Inside a reel's drag knob, this part carries the push of a coil spring, up to 190 N, to a flat steel washer, without turning on the shaft, and makes the knob click as it is set. The shaft is 3.95 mm thick with flats 3.0 mm apart; the spring is 11.5 mm outside and 7.5 mm inside and may not be squeezed below 10.4 mm, and the knob's nut, whose 7 mm barrel reaches 4 mm into the spring, has to be stopped there. The knob turns round the plate with 36 flutes between 8.17 and 8.55 mm radius, and a ring in it with a 14.4 mm bore must catch the plate when the knob is taken off. Needed: 100,000 a year, in oil and some water.

A cup does all the jobs in one moulding, and acetal gives it springy tongues that wear well.

The cup is 14 mm outside with a 0.9 mm wall, so the spring sits inside it and the cup passes through the ring. A flange 15.8 mm across at its front edge is too wide for the 14.4 mm bore and keeps the plate captive.

The spring stands on a floor 1 mm thick. A central boss rises 6.4 mm from it: 10.4 less the nut's 4 mm. So the nut lands on the boss just as the spring reaches its limit. A hole 4.2 mm round and 3.2 mm across flats keys it to the shaft.

Slots free two tongues, 3 mm wide, in the wall. A nub on each reaches 8.4 mm radius, so the ridges push it in by 0.23 mm, a strain of about 0.9 percent, which acetal stands over and over.

CAD program (FreeCAD, mm):

```python
"""Pressure plate."""

from math import radians, tan
import FreeCAD as App
import Part
from FreeCAD import Vector

SHAFT_BORE = 4
SHAFT_FLATS = 3
PLATE_T = 1
DRAG_TIGHT = 10.4
DRAG_BARREL = 4
PLATE_H, PLATE_R, PLATE_WALL, PLATE_FLANGE_R = PLATE_T + DRAG_TIGHT - DRAG_BARREL, 7, 0.9, 7.9
TONGUE_W = 3
NUB_R = 8.4
NUB_D = 1

ORIGIN = Vector(0, 0, 0)
X, Y, Z = Vector(1, 0, 0), Vector(0, 1, 0), Vector(0, 0, 1)


def prism_face(points):
    """A flat face inside a closed polygon."""
    return Part.Face(Part.makePolygon(points + points[:1]))


def keyed(d, flats, height):
    """A round with two flats."""
    return Part.makeCylinder(d / 2, height).common(
        Part.makeBox(flats, 2 * d, height, Vector(-flats / 2, -d, 0))
    )


def tongue_slots():
    """Four slots through the wall, widening upwards, that leave a tongue on each side."""
    spread = PLATE_H * tan(radians(0.55))
    near, far = TONGUE_W / 2, TONGUE_W / 2 + 1
    slot = prism_face([
        Vector(5, y, PLATE_T + z)
        for y, z in [(near, 0), (far, 0), (far + spread, PLATE_H), (near - spread, PLATE_H)]
    ]).extrude(X * 4)
    pair = [slot, slot.mirror(ORIGIN, Y)]
    return pair + [s.mirror(ORIGIN, X) for s in pair]


def make_pressure_plate():
    flange, inner = PLATE_H - PLATE_T, PLATE_R - PLATE_WALL
    profile = prism_face([
        Vector(x, 0, z)
        for x, z in [
            (0, 0), (PLATE_R - 0.07, 0), (PLATE_R, flange), (PLATE_FLANGE_R, flange),
            (PLATE_FLANGE_R, PLATE_H), (inner + 0.02, PLATE_H), (inner - 0.05, PLATE_T),
            (3.55, PLATE_T), (3.45, PLATE_H), (0, PLATE_H),
        ]
    ])
    # start the turn inside a slot, so that the seam does not split a tongue
    profile.rotate(ORIGIN, Z, 16)
    plate = profile.revolve(ORIGIN, Z, 360)

    # the seam of this nub lies inside the flange
    nub = Part.makeCylinder(NUB_D / 2, PLATE_T, Vector(-(NUB_R - NUB_D / 2), 0, flange))
    nubs = [nub, nub.mirror(ORIGIN, X)]
    return (
        plate
        .cut(tongue_slots())
        .fuse(nubs)
        .cut(keyed(SHAFT_BORE + 0.2, SHAFT_FLATS + 0.2, PLATE_H))
        .removeSplitter()
    )


result = make_pressure_plate()
Part.show(result)
```
